Design the upright that holds one end of a 25 mm pivot pin above a welded base plate. The pin's axis is horizontal and 50 mm above the plate, and two such uprights stand 120 mm apart between their inner faces. A keeper, 44 mm wide and 20 mm high, is fixed to the outer face of one upright by two M6 screws, 24 mm apart and 26.3 mm above the axis. Each upright may take 3.5 kN vertically and 2.25 kN along the pin. A cylinder's end comes down to 97 mm above the axis. Wet concrete surrounds it; the quantity is 300 a year.

The force along the pin bends the upright about its weld: 2.25 kN x 50 mm = 112 N·m. A plate 80 mm wide and 20 mm thick has a section modulus of 5,333 mm³, so the stress is 21 MPa. The thickness also gives the pin a long seat, and S355 suits the bearing pressure and the weld.

The outline is laser-cut. It rises 40 mm above the axis, which covers the keeper's top edge at 36.3 mm and stays well under the cylinder. The upper corners have a 22 mm radius. Beside the 25 mm bore 27.5 mm of steel remain.

The two M6 holes are 16 mm deep and blind. Welding would pull two finished bores out of line, so the pair is reamed together afterwards.

The model, in CadQuery:

```python
"""Foot lug."""

import cadquery as cq

LEAD_IN = 0.5
PIN_D = 25
PIN_FLATS, KEEPER, KEEPER_PLAY = 32, (20, 44, 6), 0.3  # a spanner holds each pin by its flats, and a keeper against one flat stops it turning in its lugs
KEEPER_R, KEEPER_SCREWS = PIN_FLATS / 2 + KEEPER_PLAY + KEEPER[0] / 2, [(0, -12), (0, 12)]
HEAD_Z = 608
FOOT_PLATE = (240, 130, 8)
DOUBLER_T = 6
FOOT_TOP = HEAD_Z + DOUBLER_T + FOOT_PLATE[2]
TEE_Z = 672
FOOT_LUG_T = 20

front = cq.Workplane("YZ", origin=(-FOOT_LUG_T / 2, 0, 0))
bottom = FOOT_TOP - TEE_Z

lug = (
    front.polyline([(-40, bottom), (40, bottom), (40, 40), (-40, 40)])
    .close()
    .moveTo(0, 0)
    .circle(PIN_D / 2)
    .extrude(FOOT_LUG_T)
    .edges("%CIRCLE")
    .chamfer(LEAD_IN)
    .edges("|X and >Z")
    .fillet(22)
)

screw_holes = front.pushPoints([(v, KEEPER_R) for u, v in KEEPER_SCREWS]).circle(6 / 2).extrude(16)

result = lug.cut(screw_holes)
```
